The rear half of a small camera housing on a robot's moving head. Datum: the lens axis at the joint with the front shell, y up, sizes in mm.

- The front shell's rim is a hexagon with corners at (±18.5, −22), (±26, 0) and (±19.5, 21), rounded to 5. The back should match it.
- The sensor board, 30 × 30, lies 2 in front of the joint and must be supported there.
- Four 2.2 tapping screws at (±12, ±12) pass from behind through back and board into the shell.
- The lower two also hold the housing against a flat bracket behind it, with about 4 N from the tilt drive.
- The board's socket, 9.9 × 4.8, centred at y 2, reaches 4 behind the joint. Its plug must go in with the housing closed.
- 1,000 a year, indoor use.

The bracket wants a flat rear face and the board wants four firm points, so this is a 2 mm plate in ABS with four spacers moulded on. They are 5.2 mm across and 2 mm high, and set the board at its place in front of the joint. The screws clamp shell, board and back in one stack through 2.5 mm holes, which widen slightly towards the front so that their cores draw out.

An opening of 10.4 × 5.3 mm leaves 0.25 mm all round the socket. Since the plate is 2 mm thick, the socket stands 2 mm out of it and the plug goes in from outside.

The outline repeats the shell's rim. A 0.7 mm bevel along the joint leaves a groove, in which a small mismatch between the two mouldings doesn't show. The mould parts at the outer face, with the gate on the lower edge.

The model, in FreeCAD:

```python
"""Camera back."""

from math import radians, tan

import FreeCAD as App
import Part
from FreeCAD import Vector

LOOSE = 0.5
PH_PITCH = 2
PH_WALL = 0.55
PH_SOCKET_H = 4.8
PH_UPRIGHT_L = 6
DRAFT = 1
SLIGHT_DRAFT = 0.6
WALL = 2
CLEAR_22 = 2.5
CAMERA_RIM = [(18.5, -22), (26, 0), (19.5, 21)]
CAMERA_CORNER_R = 5
CAMERA_SEAM = 0.7
SENSOR_Z = 2
SENSOR_PITCH = 24
CAMERA_LEAD_Y = 2
SPACER_D = 5.2
CAMERA_SCREWS = [(x * SENSOR_PITCH / 2, y * SENSOR_PITCH / 2) for y in (-1, 1) for x in (-1, 1)]


def mirrored(half):
    """A closed outline from its half on +x."""
    return half + [(-x, y) for x, y in reversed(half) if x]


def cored_hole(d, depth, place):
    """A moulded hole from the place along -z: it narrows with the draft to d at its far end."""
    return Part.makeCone(d / 2, d / 2 + depth * tan(radians(SLIGHT_DRAFT)), depth, place - Vector(0, 0, depth))


def ph_width(poles):
    """Of a JST PH plug."""
    return (poles + 0.4) * PH_PITCH


def ph_size(poles, length):
    """Of its socket."""
    return ph_width(poles) + 2 * PH_WALL, PH_SOCKET_H, length


CAMERA_SOCKET = ph_size(4, PH_UPRIGHT_L)

points = [Vector(x, y, -WALL) for x, y in mirrored(CAMERA_RIM)]
back = Part.Face(Part.makePolygon(points + points[:1])).extrude(Vector(0, 0, WALL))
corners = [e for e in back.Edges if abs(e.CenterOfMass.z + WALL / 2) < 1e-4]
back = back.makeFillet(CAMERA_CORNER_R, corners)
rim = [e for e in back.Edges if abs(e.CenterOfMass.z) < 1e-4]
back = back.makeChamfer(CAMERA_SEAM, rim)

# spacers under the sensor board
spacer_top_r = SPACER_D / 2 - SENSOR_Z * tan(radians(DRAFT))
spacers = [Part.makeCone(SPACER_D / 2, spacer_top_r, SENSOR_Z, Vector(x, y, 0)) for x, y in CAMERA_SCREWS]
back = back.fuse(spacers).removeSplitter()

holes = [cored_hole(CLEAR_22, SENSOR_Z + WALL, Vector(x, y, SENSOR_Z)) for x, y in CAMERA_SCREWS]
socket_x = CAMERA_SOCKET[0] + LOOSE
socket_y = CAMERA_SOCKET[1] + LOOSE
socket = Part.makeBox(socket_x, socket_y, 2 * WALL, Vector(-socket_x / 2, CAMERA_LEAD_Y - socket_y / 2, -WALL))

result = back.cut(holes + [socket]).removeSplitter()
Part.show(result)
```
